Two of these a year hang a thruster under the keel of a 28 kg boat, pass on its 50 N of thrust and keep it off the gravel when the boat is beached, with up to 140 N on one side. Taking heights from the propeller's axis and lengths forward from the motor hub's after face, the thruster's foot is flat at 49 mm up, with four M3 threads on a 19 mm square centred at -20.5 mm; the keel's mounting face is at 67 mm, 40 mm wide from -83 to 203 mm, with M5 threads at -70, 60 and 190 mm. The thruster's ring is 97 mm across from -42 to 6 mm, its nose ends at 51 mm, and a screw in the ring's top at -1.5 mm must stay within reach of a key once everything is bolted together on the bench.

The bracket has two jobs, strut and ground guard, and printing PA12 joins them without a tool.

A plate 286 x 40 x 6 mm covers the keel's face. Thrust gives 50 N x 67 mm = 3.35 N m, only 13 N between outer screws 260 mm apart. Three countersunk M5 screws go in from below, so the whole thruster comes off with them.

The strut is an ellipse 76 mm long and 33 mm wide, laid along the flow. Wells from above take the M3 screws, and a 7.2 mm hole leads to the ring's top screw.

The skeg stands ahead of the nose and ends 54.5 mm below the axis, 6 mm lower than the ring. It tapers from 87 x 14 mm to 40 x 9 mm. If 0.3 of the 140 N acts sideways at the tip, the bending stress stays under 2 MPa over its whole height. At the keel's face, 42 N x 121.5 mm is 5.1 N m; over the 20 mm from the screws to the plate's edge that pulls 255 N, mostly on the two screws beside the skeg.

CAD program (CadQuery, mm):

```python
"""Thruster bracket. The thruster's strut, and ahead of it a skeg that takes the ground first.

The thruster's frame: y up from the propeller's axis, z forward from the motor hub's after face."""

import cadquery as cq

CLEAR = {2: 2.4, 3: 3.4, 4: 4.5, 5: 5.5, 6: 6.6}  # clearance holes for screws
NOZZLE_D = 97
MOUNT_Y, MOUNT_Z, MOUNT_PITCH = 49, -20.5, 19  # the usual thruster foot: four M3 on a 19 mm square
ARM_Z = -1.5
BRACKET_H, BRACKET_PLATE, STRUT, STRUT_SEAT = 18, (40, 286, 6), (33, 76), 8
SKEG_ROOT, SKEG_TIP, SKEG_UNDER = (78, 165, 14), (72, 112, 9), 6  # after edge, forward edge and thickness; how far it reaches below the nozzle
KEEL_MIDDLE = 60
KEEL_PITCH = 130
KEEL_SCREW_Z = [KEEL_MIDDLE + k * KEEL_PITCH for k in (-1, 0, 1)]
AXIS_HEIGHT = NOZZLE_D / 2 + SKEG_UNDER  # above the floor, on which the skegs stand


def slot(y, aft, fore, thick):
    """A round-ended outline at height y, from aft to fore."""
    reach = (fore - aft - thick) / 2
    spine = cq.Wire.makePolygon([(-reach, 0, 0), (0, 0, 0), (reach, 0, 0)])
    face = cq.Face.makeFromWires(spine.offset2D(thick / 2)[0]).clean()
    plane = cq.Plane(origin=(0, y, (aft + fore) / 2), xDir=(0, 0, 1), normal=(0, -1, 0))
    return face.outerWire().moved(cq.Location(plane))


top = MOUNT_Y + BRACKET_H
under = top - BRACKET_PLATE[2]  # the plate's lower face

plate = (
    cq.Workplane("XZ", origin=(0, top, 0))
    .add(slot(top, KEEL_MIDDLE - BRACKET_PLATE[1] / 2, KEEL_MIDDLE + BRACKET_PLATE[1] / 2, BRACKET_PLATE[0]))
    .toPending()
    .extrude(BRACKET_PLATE[2])
    .faces("<Y").edges().fillet(3)
)

skeg = cq.Solid.makeLoft([slot(under, *SKEG_ROOT), slot(-AXIS_HEIGHT, *SKEG_TIP)])

strut = (
    cq.Workplane("XZ", origin=(0, top, MOUNT_Z))
    .ellipse(STRUT[0] / 2, STRUT[1] / 2)
    .extrude(BRACKET_H)
)

# the skeg's foot and its root are rounded before the strut joins
bracket = plate.union(cq.Workplane(obj=skeg)).faces("<Y").edges().fillet(2)
root = bracket.faces("|Y").faces("<Y[1]").val().innerWires()[0]
bracket = bracket.newObject(root.Edges()).fillet(5).union(strut)

# the thruster's foot screws, their heads sunk from above
bracket = (
    bracket.copyWorkplane(cq.Workplane("ZX", origin=(0, top, MOUNT_Z)))
    .rarray(MOUNT_PITCH, MOUNT_PITCH, 2, 2)
    .cboreHole(CLEAR[3], 6.2, BRACKET_H - STRUT_SEAT)
)

# the top arm screw comes out through the strut
bracket = bracket.copyWorkplane(cq.Workplane("ZX", origin=(0, top, ARM_Z))).hole(7.2)

# the keel screws, countersunk from below
bracket = (
    bracket.copyWorkplane(cq.Workplane("XZ", origin=(0, under, 0)))
    .pushPoints([(0, z) for z in KEEL_SCREW_Z])
    .cskHole(CLEAR[5], 11.2, 90)
)

result = bracket
```
